From the differential of a rail cart, this shaft drives one rear wheel and carries its weight, 1,320 N acting 270 mm from the differential's middle. Distances from that middle are: a gear with an internal involute spline, 20 teeth in module 0.8 with a pressure angle of 20°, from 11 to 30 mm; a seal for a 20 mm shaft from 52 to 59 mm; a ball bearing of 20 × 47 × 14 mm from 238 to 252 mm; and a hub with a 20 mm bore and a 6 × 6 × 20 mm key from 252 to 286 mm, held by a washer and an M16 lock nut. It goes in from the wheel's end, through the fitted seal and a 34 mm tube, and takes 40 N m in braking; 800 are needed a year.

The shaft must pass the seal's lip, so everything inboard of the 20 mm track is thinner: the spline is 17.6 mm over its teeth. Behind it the hob needs a neck of 13.9 mm, the weakest place in twist: 40 N m gives 76 MPa.

Between seal and bearing the body grows to 26 mm, which leaves a 3 mm shoulder for the bearing's inner ring. Bearing catalogues ask for at least 25.6 mm across the shoulder here; with a 25 mm body it would be 0.3 mm too low. The shoulder's edge is broken by only 0.2 mm, so its face is flat out to 25.6 mm. In the 34 mm tube the body has 4 mm of room all round. The wheel's load acts 25 mm outside the bearing's middle: 33 N m, or 42 MPa on 20 mm. The bearing seat is a light press fit at 20.01 mm; the hub's seat, at 19.98 mm, lets the hub slide on.

42CrMo4 is tough in the core and can be induction hardened where it wears, at the spline and the seal's track. The shaft is turned from both ends, then splined and keywayed, and its track and seats are ground.

The model, in CadQuery:

```python
"""Half shaft."""

import math
import cadquery as cq

LEAD = 0.5  # lead-in chamfer of seats and shaft ends
FIT = 0.04  # play of pilots and journals, taken off the shaft
SEAT = 0.01  # interference of the ground seats under turning inner rings: k5
B6204 = (20, 47, 14)
AXLE_SEAL = (20, 35, 7)
OUTER_BEARING = 238
HUB_FROM = OUTER_BEARING + B6204[2]
HUB_TO = 286
SHAFT_D, SHAFT_END, HUB_KEY_Z = 26, 311, 269
SHOULDER_BREAK = 0.2  # chamfer on the bearing's shoulder, which must be flat out to 25.6 across
SPLINE = (0.8, 20)  # module, teeth
SPLINE_START, SPLINE_END = 11.5, 31.5
SPLINE_PLAY = 0.04
HUB_KEY = (6, 20, 3.5)


def polar(radius, angle, x=0):
    return x + radius * math.cos(math.radians(angle)), radius * math.sin(math.radians(angle))


def tip(gear):
    module, teeth = gear
    return module * (teeth / 2 + 1)


NECK_R = tip(SPLINE) - 2.25 * SPLINE[0] - 0.05  # the hob runs out here
HUB_SEAT, AXLE_SEAT, TRACK_FROM, TRACK_TO = B6204[0] - FIT / 2, B6204[0] + SEAT, 51.5, 64
HALF_SHAFT = [(0, SHAFT_END), (8, SHAFT_END, 1.5), (8, HUB_TO - 2), (HUB_SEAT / 2, HUB_TO - 2, LEAD), (HUB_SEAT / 2, HUB_FROM), (AXLE_SEAT / 2, HUB_FROM - 1),
              (AXLE_SEAT / 2, OUTER_BEARING), (SHAFT_D / 2, OUTER_BEARING, SHOULDER_BREAK), (SHAFT_D / 2, 69),
              (AXLE_SEAL[0] / 2, TRACK_TO), (AXLE_SEAL[0] / 2, TRACK_FROM), (NECK_R, 43), (NECK_R, SPLINE_END + 4), (tip(SPLINE), SPLINE_END),
              (tip(SPLINE), SPLINE_START, LEAD), (0, SPLINE_START)]


def corners(profile):
    """A profile with each chamfer written out as two points."""
    points = []
    for k, point in enumerate(profile):
        if len(point) == 2:
            points.append(point)
            continue
        here = cq.Vector(*point[:2])
        for other in (profile[k - 1], profile[(k + 1) % len(profile)]):
            cut = here + (cq.Vector(*other[:2]) - here).normalized() * point[2]
            points.append((cut.x, cut.y))
    return points


def spur_flank(gear, play):
    """Radius and half angle of a 20 degree involute tooth, from root to tip; play thins it at the pitch circle."""
    module, teeth = gear
    pitch, pressure = module * teeth / 2, math.radians(20)
    base, root = pitch * math.cos(pressure), pitch - 1.25 * module

    def half(r):
        slope = math.acos(min(base / r, 1))
        return math.degrees((math.pi * module / 2 - play) / (2 * pitch) + math.tan(pressure) - pressure - math.tan(slope) + slope)

    form = max(base, root + 0.35 * module)
    foot = half(form) + math.degrees(0.2 * module / root)
    return [(root, foot), *[(r, half(r)) for r in (form, (form + tip(gear)) / 2, tip(gear) + 0.1)]]


def tooth_gaps(gear, play, start, length):
    """What the hob takes away; a tooth stands on +x."""
    module, teeth = gear
    step = 360 / teeth
    one, other = ([polar(r, at + way * a) for r, a in spur_flank(gear, play)] for at, way in ((0, 1), (step, -1)))
    gap = (
        cq.Workplane("XY", origin=(0, 0, start))
        .moveTo(*one[1])
        .lineTo(*one[0])
        .lineTo(*other[0])
        .lineTo(*other[1])
        .threePointArc(other[2], other[3])
        .lineTo(*polar(tip(gear) + module, step / 2))
        .lineTo(*one[3])
        .threePointArc(one[2], one[1])
        .close()
        .extrude(length)
    )
    return cq.Workplane("XY").polarArray(0, 0, 360, teeth).eachpoint(gap.val())


def keyseat(key, shaft, z):
    """A shaft's keyway, on its +x side."""
    # The small corner radii of keyways and shoulders, which hardening wants, aren't drawn
    return (
        cq.Workplane("YZ")
        .workplane(offset=shaft / 2 - key[2])
        .center(0, z)
        .slot2D(key[1], key[0], 90)
        .extrude(key[0])
    )


shaft = cq.Workplane("XZ").polyline(corners(HALF_SHAFT)).close().revolve(360, (0, 0), (0, 1))
shaft = shaft.cut(tooth_gaps(SPLINE, SPLINE_PLAY, SPLINE_START, SPLINE_END - SPLINE_START + 4))
shaft = shaft.cut(keyseat(HUB_KEY, B6204[0], HUB_KEY_Z))

result = shaft
```
